Outside on a robot's connector plate, a small board with an AA lithium cell keeps the position counts, and this piece shields it from dust, splashes and knocks. From the midpoint between two M6 threads 144 mm apart in the plate, the 96 x 34 mm board is centred 8 mm to the right, on standoffs that hold it 4 mm off the plate. A cable grommet with a 14 mm collar sits 51 mm to the left, and board, cell and wiring need about 40 mm of height. Screw heads on the plate begin 29 mm above the line through the threads, and a socket's flange 32 mm below it. A 2 mm rubber gasket, held to 1.6 mm, lies underneath. A fitter takes the piece off to change the cell; 400 are needed a year.

A moulded cover would be cheap in itself, but 400 a year don't pay for its tool. So I mill it from 6061-T6 bar, which cuts fast and doesn't rust, and powder-coat it.

The hollow is 124 x 44 mm and 42 mm deep, which takes in both board and grommet. Its corners have a 10 mm radius, so a stout cutter can reach the bottom. Outside, the cover is 164 x 54 x 46 mm. That leaves 5 mm walls above and below, enough for the gasket to seal on, and a 4 mm top. At 27 mm from the middle line it stays clear of the screw heads.

The ends are solid for 20 mm, and the two M6 screws run down through them, outside the sealed space. Their heads are sunk 8.6 mm, so M6 x 45 screws reach through the whole 6 mm plate.

The model, in build123d:

```python
"""Battery cover. The origin is midway between its screws on the open face, 1.6 mm off the plate; y points up the plate, z away from it."""

import cmath
import math
from typing import NamedTuple
from build123d import *

EYE = "eye"  # in an outline: a circle that it runs round; other points are rounded corners


def grid(dx, dy):
    return tuple((i * dx / 2, j * dy / 2) for i, j in ((1, 1), (-1, 1), (-1, -1), (1, -1)))


def up(x, y, z, turn=0):
    """A face that looks along +z."""
    return Pos(x, y, z) * Rot(0, 0, turn)


METRIC = {3: (0.5, 5.5, 2.5, 3.4, 6.5), 4: (0.7, 7, 3, 4.5, 8), 5: (0.8, 8.5, 4, 5.5, 10), 6: (1, 10, 5, 6.6, 11), 8: (1.25, 13, 6, 9, 15),
          10: (1.5, 16, 8, 11, 18), 12: (1.75, 18, 10, 13.5, 20), 16: (2, 24, 14, 17.5, 26), 20: (2.5, 30, 17, 22, 33), 24: (3, 36, 19, 26, 40)}


class Bolts(NamedTuple):
    """A group of cap screws. face: the tapped face in its piece; grip: from there to the heads."""
    size: int
    length: int
    grip: float
    spots: tuple
    face: Location = Pos()
    fine: float = 0  # the pitch, if it isn't coarse

    @property
    def pitch(self):
        return self.fine or METRIC[self.size][0]

    @property
    def depth(self):
        return self.length - self.grip + max(2, math.ceil(1.5 * self.pitch))

    @property
    def drilled(self):
        return self.length - self.grip + 2 + math.ceil(2.5 * self.pitch)

    def holes(self, face, sunk=0):
        """Their clearance holes in the clamped piece; face bears the heads, sunk below its surface."""
        return Holes(face, self.spots, METRIC[self.size][3], self.grip, METRIC[self.size][4], sunk)


class Holes(NamedTuple):
    """Plain holes below a face, with a counterbore or spot face above it."""
    face: Location
    spots: tuple
    d: float
    depth: float
    sink_d: float = 0
    sunk: float = 0


class Seat(NamedTuple):
    """A machined face, land across, with a stepped bore: (diameter, depth), widest first."""
    face: Location
    land: float
    steps: tuple = ()
    seal: float = 0  # the depth of the lead-in, where a seal enters
    sealed: int = 0  # the step that it enters

    @property
    def lead_ins(self):
        """Depth and angle of the chamfer at each step that has one."""
        return {0: (LEAD_IN, 45)} | ({self.sealed: (self.seal, SEAL_ANGLE)} if self.seal else {}) if self.steps else {}


DRAFT, STOCK, LEAD_IN, SKIM_CORNER = 1.2, 4, 1, 10  # only the last shapes this piece: the radius of the hollow's corners
SEAL_ANGLE = 30
PANEL = (304, 144, 6)
WASHER_6 = (6.4, 12, 1.6)
GASKET_GAP = WASHER_6[2]
BATTERY_COVER, BATTERY_ROOM, BATTERY_SPOT = (164, 54, 46), (124, 44, 42), (66, 28)
BATTERY_SCREWS = Bolts(6, 45, 45 - PANEL[2], ((-72, 0), (72, 0)), up(*BATTERY_SPOT, PANEL[2]))
BATTERY_HOLES = BATTERY_SCREWS.holes(up(0, 0, BATTERY_SCREWS.grip - GASKET_GAP), BATTERY_COVER[2] + GASKET_GAP - BATTERY_SCREWS.grip)._replace(depth=BATTERY_SCREWS.grip - GASKET_GAP)


def outline(points, inset=0):
    """A face bounded by straights and arcs through counter-clockwise points (x, y, radius), moved inward by inset."""
    def tangent(a, b):
        span = b[0] - a[0]
        return cmath.rect(1, cmath.phase(span) - math.asin((b[1] - a[1]) / abs(span)))

    count = len(points)
    marks = [(complex(*p[:2]), p[2] if EYE in p else 0) for p in points]
    ways = [tangent(marks[k], marks[(k + 1) % count]) for k in range(count)]
    arcs = []
    for k, point in enumerate(points):
        (centre, radius), before, after = marks[k], ways[k - 1], ways[k]
        turn = cmath.phase(after / before)
        if EYE in point:
            turn %= 2 * math.pi
        else:
            radius = math.copysign(point[2], turn)
            centre += (after - before) / abs(after - before) * point[2] / math.cos(turn / 2)
        spots = [centre - 1j * before * cmath.rect(radius - inset, turn * share) for share in (0, 0.5, 1)]
        arcs.append([(s.real, s.imag) for s in spots])
    return Face(Wire([edge for k, arc in enumerate(arcs) for edge in (Edge.make_line(arcs[k - 1][2], arc[0]), Edge.make_three_point_arc(*arc))]))


def box_outline(width, height, radius, x=0, y=0):
    return [(x + dx, y + dy, radius) for dx, dy in grid(width, height)]


def slab(points, z0, z1, parting=None, edges=(0, 0), draft=DRAFT):
    """An outline from z0 to z1, drafted both ways from the parting, with its lower and upper edges rounded."""
    parting = z0 if parting is None else parting
    levels = sorted({z0, min(max(parting, z0), z1), z1})
    with BuildPart() as part:
        if draft:
            loft([Pos(0, 0, z) * outline(points, abs(z - parting) * math.tan(math.radians(draft))) for z in levels], ruled=True)
        else:
            extrude(Pos(0, 0, z0) * outline(points), z1 - z0, dir=(0, 0, 1))
        for radius, end in zip(edges, (0, -1)):
            if radius:
                fillet(part.edges().group_by(Axis.Z)[end], radius)
    return part.part


def turned(profile):
    """A solid of revolution about z from points (radius, z), or (radius, z, rounding)."""
    with BuildPart() as part:
        with BuildSketch(Plane.XZ) as sketch:
            Polygon(*[p[:2] for p in profile], align=None)
            for r, z, rounding in (p for p in profile if len(p) == 3):
                fillet(sketch.vertices().sort_by_distance((r, z, 0))[0], rounding)
        revolve(axis=Axis.Z)
    return part.part


def cutters(feature):
    """What machining a seat, a group of plain holes or a group of tapped holes takes away."""
    if isinstance(feature, Seat):
        over = STOCK + 3
        leads = {k: (deep * math.tan(math.radians(angle)), deep) for k, (deep, angle) in feature.lead_ins.items()}
        mouth = feature.steps[0][0] / 2 + leads[0][0] if feature.steps else 0
        profile, level = [(0, over), (feature.land / 2, over), (feature.land / 2, 0)] if feature.land else [(0, over), (mouth, over)], 0
        for k, (d, depth) in enumerate(feature.steps):
            profile += [(d / 2 + leads[k][0], level), (d / 2, level - leads[k][1])] if k in leads else [(d / 2, level)]
            profile.append((d / 2, level := -depth))
        return [feature.face * turned([*profile, (0, level)])]
    if isinstance(feature, Bolts):
        r, core = feature.size / 2, (feature.size - feature.pitch) / 2
        tool = turned([(0, 1), (r, 1), (r, -feature.depth), (core, -feature.depth), (core, -feature.drilled), (0, -feature.drilled - 0.36 * core)])
    else:
        r, top = feature.d / 2, feature.sunk + 1
        head = [(feature.sink_d / 2, top), (feature.sink_d / 2, 0), (r, 0)] if feature.sunk else [(r, top)]
        tool = turned([(0, top), *head, (r, -feature.depth - 1), (0, -feature.depth - 1 - 0.36 * r)])
    return [feature.face * Pos(*spot) * tool for spot in feature.spots]


def machine(features):
    """Cuts the features from the part that is being built."""
    for kind in (Seat, Bolts, Holes):
        if tools := [tool for feature in features if isinstance(feature, kind) for tool in cutters(feature)]:
            add(tools, mode=Mode.SUBTRACT, clean=kind is Seat)


with BuildPart() as cover:
    add(slab(box_outline(*BATTERY_COVER[:2], 8), 0, BATTERY_COVER[2], draft=0))
    add(slab(box_outline(*BATTERY_ROOM[:2], SKIM_CORNER), 0, BATTERY_ROOM[2], draft=0), mode=Mode.SUBTRACT)
    machine([BATTERY_HOLES])

result = cover.part
```
